A robot's turning axis ends against a steel block that slides sideways on two parallel rods. Design the rod.

From its middle:
- Two ears hold it in 30 mm bores, from 116 to 150 mm on each side. It slides in through them and must then stay put.
- The block has two lined bushes per rod, bore 30 mm, 56 mm apart between centres. It moves 58 mm each way.
- Rubber buffers of 29 mm bore sit on the rod against the ears' inner faces.
- At the stop the block tips: its two bushes press on each rod with 32 kN in opposite directions.
- The block jams if friction reaches 0.35, so the surface must stay smooth for years without care.
- Indoor dust; 3,000 a year.

Bending comes first. With the block at its end, the couple of 32 kN × 56 mm is held by ears 266 mm apart between centres, so each reacts with 6.7 kN. The far bush stands 163 mm from its ear, which gives 1.1 kN m and about 420 MPa in a 30 mm rod. Heat-treated 42CrMo4 yields at about 750 MPa, so it holds; mild steel would bend.

Friction decides the surface. Hard chrome on a ground rod stays smooth and doesn't rust, and lined bushes run on it at 0.1 to 0.2, well under the jamming limit. The steel is ground to 29.92 mm and chromed to 29.96, which slides into the ears.

The rod has one diameter throughout, since it must pass ears, buffers and bushes. It is 312 mm long. A circlip groove 1 mm outside each ear keeps it in place, beyond the bent length, where the notch does no harm.

The model, in CadQuery:

```python
"""Stop rod."""

import cadquery as cq

LEAD = 0.5
SLIP = 0.04
SHAFT_CLIP = {17: (16.2, 1), 30: (28.6, 1.5), 40: (37.5, 1.75)}  # DIN 471: groove, thickness
CLIP_PLAY = 0.1
STOP_EAR = (116, 150)
STOP_ROD_D = 30
CHROME = 0.02


def clip_groove(sizes, face, way):
    """The groove of a circlip that bears on a face and lies on that side of it."""
    return (sizes[0], *sorted((face, face + way * (sizes[1] + CLIP_PLAY))))


BARE_STOP_ROD = STOP_ROD_D - SLIP - 2 * CHROME

rod = (
    cq.Workplane("XY")
    .circle(BARE_STOP_ROD / 2)
    .extrude(STOP_EAR[1] + 6, both=True)
    .faces("<Z or >Z")
    .edges()
    .chamfer(LEAD)
)

for side in (-1, 1):
    d, start, end = clip_groove(SHAFT_CLIP[STOP_ROD_D], side * (STOP_EAR[1] + 1), side)
    groove = (
        cq.Workplane("XY", origin=(0, 0, start))
        .circle(d / 2 + 8)
        .circle(d / 2)
        .extrude(end - start)
    )
    rod = rod.cut(groove)

result = rod
```
